A cover for the back of a robot's left forearm. The datum is the elbow axis, along y; z points up, and the forearm bends toward +x, in mm.

- Forearm frame: two posts end at x −51, y 17, z −62 and −96, and take screws along x.
- Inside it lies the wrist servo's cradle: x −51 to 13, y ±15, from z −82 down, widening to y ±23 from z −109 down.
- Frame's lug at the elbow, on the −y side: x −15 to 13, y −31 to −38, down to z −56. The wrist servo's lead comes out on this side, between the two shells, and runs up to a clip on the lug.
- Front shell: its edge runs along x −2 on the −y side. The two shells must not touch.
- Elbow gearbox above: with the arm straight its underside slopes from x −58, z −1 to x −40, z −19. It turns upward, away from the shell, as the elbow bends 0 to 110°.
- Load: knocks and handling. The shoulder lifts every gram.
- Room: within x −90 and y ±60.
- 30 a year.

As the shoulder lifts this cover, it is a PLA shell only 1.6 thick, stiffened by its curve. Its back swells from x −57 at the wrist to about −77 at the elbow, which takes in both the servo's cradle and the end of the gearbox.

The upper edge is cut on a slope. It rises to a point behind the elbow, at z 1, and falls to z −41 toward the bend, so the shell covers the back of the joint and leaves its inner side open.

On the −y side it ends at x −22, 20 short of the front shell. Its skin lies at about y −34 there and would run into the frame's lug, which begins at x −15; the gap also lets out the wrist servo's lead, so it must not be closed. On the +y side it reaches x −4.

Two posts, 10 across, reach in to the frame. The screws sit in wells and clamp 3 of plastic. Two 5 mm holes go through the +y side.

It is printed upright, so the visible faces are walls and not supported overhangs.

The part in CadQuery (millimetres):

```python
"""Left forearm back shell."""

import math
import cadquery as cq

FAR = 300  # beyond any piece
WALL = 1.6
FOREARM_BACK = [(-133, -57, 30, -29, 29, 3.6), (-96, -61, 30, -33, 32, 3.8), (-50, -67, 30, -39, 34, 3.4), (4, -78, 30, -48, 37, 3.2)]
FOREARM_EDGES = [(-4, -60), (-4, 0), (-22, 0), (-22, 60), (-90, 60), (-90, -60)]  # what the shell covers, seen along the arm
FOREARM_TOP = [(-90, 1), (-70, 1), (-3.5, -41), (-3.5, -20), (60, -20), (60, -150), (-90, -150)]  # seen along the elbow's axis: the back shell rises to a point
FOREARM_HOLES = [(-51, -18), (-51, -64)]

# 2.9x13 screws: their heads bear at SCREW_X, face -x, clamp GRIP and lie in counterbores SINK deep
FOREARM_BACK_SCREWS = [(-17, -62), (-17, -96)]  # (y, z)
SCREW_X, GRIP, SINK, LENGTH = -54, 3, 25, 13
HEAD, CLEAR, PILOT = 5.5, 3.3, 2.3


def running_totals(lengths):
    """The distance along at each point, from 0 at the first."""
    totals = [0]
    for length in lengths:
        totals.append(totals[-1] + length)
    return totals


def span_at(along, s):
    """The index of the span of along that holds s."""
    return min(max(sum(a <= s for a in along) - 1, 0), len(along) - 2)


def curve_through(rows, along):
    """Row values at any place along, on curves that pass through the rows and never overshoot them."""
    steps = [b - a for a, b in zip(along, along[1:])]
    rates = [[(v - u) / h for u, v in zip(a, b)] for a, b, h in zip(rows, rows[1:], steps)]
    slopes = [rates[0], *([2 * p * q / (p + q) if p * q > 0 else 0 for p, q in zip(a, b)] for a, b in zip(rates, rates[1:])), rates[-1]]

    def row(s):
        k = span_at(along, s)
        t, h = (s - along[k]) / steps[k], steps[k]
        return [(1 + 2 * t) * (1 - t) ** 2 * a + t * (1 - t) ** 2 * h * p + t * t * (3 - 2 * t) * b + t * t * (t - 1) * h * q for a, b, p, q in zip(rows[k], rows[k + 1], slopes[k], slopes[k + 1])]
    return row


def even(rows, count):
    along = running_totals(math.hypot(b[0] - a[0], max(abs(v - u) for u, v in zip(a[1:5], b[1:5]))) for a, b in zip(rows, rows[1:]))
    row = curve_through(rows, along)
    return [row(along[-1] * k / (count - 1)) for k in range(count)]


def inside(rows, wall):
    """The rows of the room inside a wall; it runs 1 past the open ends."""
    out = []
    for k, r in enumerate(rows):
        a, b = rows[max(k - 1, 0)], rows[min(k + 1, len(rows) - 1)]
        leans = [math.atan2((b[i] - a[i]) * (1 if i % 2 else -1), b[0] - a[0]) for i in range(1, 5)]
        drop = wall * math.sin(sum(leans) / 4)
        out.append([r[0] - drop, *(r[i] + (wall - drop * math.sin(t)) / math.cos(t) * (1 if i % 2 else -1) for i, t in zip(range(1, 5), leans)), r[5]])
    out[0][0] = rows[0][0] - 1
    out[-1][0] = rows[-1][0] + 1
    return out


def section(z, x0, x1, y0, y1, n, spans=12):
    """A front and a back spline at height z; n: 2 an ellipse, 6 nearly square."""
    x, y, edges = (x0 + x1) / 2, (y0 + y1) / 2, []
    for depth in (y0 - y, y1 - y):
        turns = [k * math.pi / 400 for k in range(401)]
        fine = [(x + (x1 - x) * math.copysign(abs(math.cos(t)) ** (2 / n), math.cos(t)), y + depth * abs(math.sin(t)) ** (2 / n) * (0 < k < 400)) for k, t in enumerate(turns)]
        run = running_totals(math.dist(a, b) for a, b in zip(fine, fine[1:]))
        points = [fine[0]]
        for k in range(1, spans):
            s = run[-1] * k / spans
            i = span_at(run, s)
            points.append(tuple(a + (b - a) * (s - run[i]) / (run[i + 1] - run[i]) for a, b in zip(fine[i], fine[i + 1])))
        points.append(fine[-1])
        ways = [cq.Vector(0, math.copysign(run[-1] / spans, depth) * way, 0) for way in (1, -1)]
        edges.append(cq.Edge.makeSpline([cq.Vector(*p, z) for p in points], tangents=ways, parameters=list(range(spans + 1)), scale=False))
    return cq.Wire.assembleEdges(edges)


def body(rows):
    """A smooth solid through rows."""
    return cq.Workplane(obj=cq.Solid.makeLoft([section(*r) for r in rows]))


def screw_rods(d, start, end):
    """Round bosses or holes on the screws' axes, from start to end along x."""
    return (
        cq.Workplane("YZ", origin=(start, 0, 0))
        .pushPoints(FOREARM_BACK_SCREWS)
        .circle(d / 2)
        .extrude(end - start)
    )


rows = even(FOREARM_BACK, 10)

# the room inside, with posts left standing round the screws
room = body(inside(rows, WALL)).cut(screw_rods(10, SCREW_X - SINK, SCREW_X + GRIP))

edge = cq.Workplane("XY").polyline(FOREARM_EDGES).close().extrude(FAR, both=True)
top = (
    cq.Workplane("XZ")
    .polyline(FOREARM_TOP)
    .close()
    .extrude(FAR, both=True)
    .edges(cq.selectors.NearestToPointSelector((-70, 0, 1)))
    .fillet(10)
)
holes = (
    cq.Workplane("XZ", origin=(0, -25, 0))
    .pushPoints(FOREARM_HOLES)
    .circle(5 / 2)
    .extrude(FAR - 25)
)

shell = body(rows).cut(room).intersect(edge).intersect(top).cut(holes)

# counterbore, clearance hole and pilot hole
shell = (
    shell
    .cut(screw_rods(HEAD + 0.8, SCREW_X - SINK, SCREW_X))
    .cut(screw_rods(CLEAR, SCREW_X - 1, SCREW_X + GRIP))
    .cut(screw_rods(PILOT, SCREW_X - 1, SCREW_X + LENGTH + 1))
)

result = shell.mirror("XZ")
```
